Each cheek cover of the robot's fork has a round opening over the wrist joint. It needs a lid for good, against dust and spatter to IP54. Two per robot, 1,000 a year.

From the joint's axis and the cover's outer face: the opening is 50 mm across, in an aluminium wall 2.5 thick. The face is flat out to radius 43, where the cover's rounded edge begins. A belt pulley turns inside, on a shaft that ends 3 below the face. Two of the cover's M3 screws sit in 6 mm counterbores at radius 43, 93° apart. They must come out with the lid still on the cover.

The wrist works between steel plates that can be 12 mm away from the cover, so keep it low and without edges that catch. No load except knocks.

It never has to come off by itself, so I bond it and save screws and an O-ring. Aluminium 6061 matches the cover's expansion and turns quickly from bar.

The flange is 78 mm across. The two screws' counterbores begin at radius 40, 1 mm outside it, so a key reaches both screws and they come out past the cap. Outside the 50 mm opening that leaves a bonding ring about 13 mm wide, which is also the seal. The flange is only 2 mm thick, so 10 mm of the 12 mm to the work stays free, and its outer edges have 0.8 mm chamfers.

A spigot of 49.9 mm centres the cap in the opening while the adhesive sets. It is 2 mm deep, which leaves 1 mm to the turning shaft.

A flange of 84 mm would still lie on the flat part of the face, but it would reach 2 mm over the counterbores and need a notch at each screw. The notches would cut through the chamfered rim and leave edges and corners that catch, unless each were broken by 0.5 mm. All that would buy 3 mm more bonding width, which a cap that only takes knocks doesn't need. So the cap stays round: it is finished on the lathe and can be bonded in at any angle.

The model, in CadQuery:

```python
"""Wrist cap. Z is the joint's axis and points outward; the cover's outer face is at z = 68."""

import cadquery as cq

COVER_OUT = 68
WRIST_CAP_D, WRIST_CAP_HOLE = 78, 50  # the flange ends 1 mm short of the screws' counterbores, so it needs no notches
edge = 0.8

result = (
    cq.Workplane("XY", origin=(0, 0, COVER_OUT))
    .circle(WRIST_CAP_D / 2)
    .extrude(2)
    .edges("%CIRCLE")
    .chamfer(edge)
    .faces("<Z")
    .workplane()
    .circle((WRIST_CAP_HOLE - 0.1) / 2)
    .extrude(2)
    .faces("<Z")
    .edges()
    .chamfer(edge)
)
```
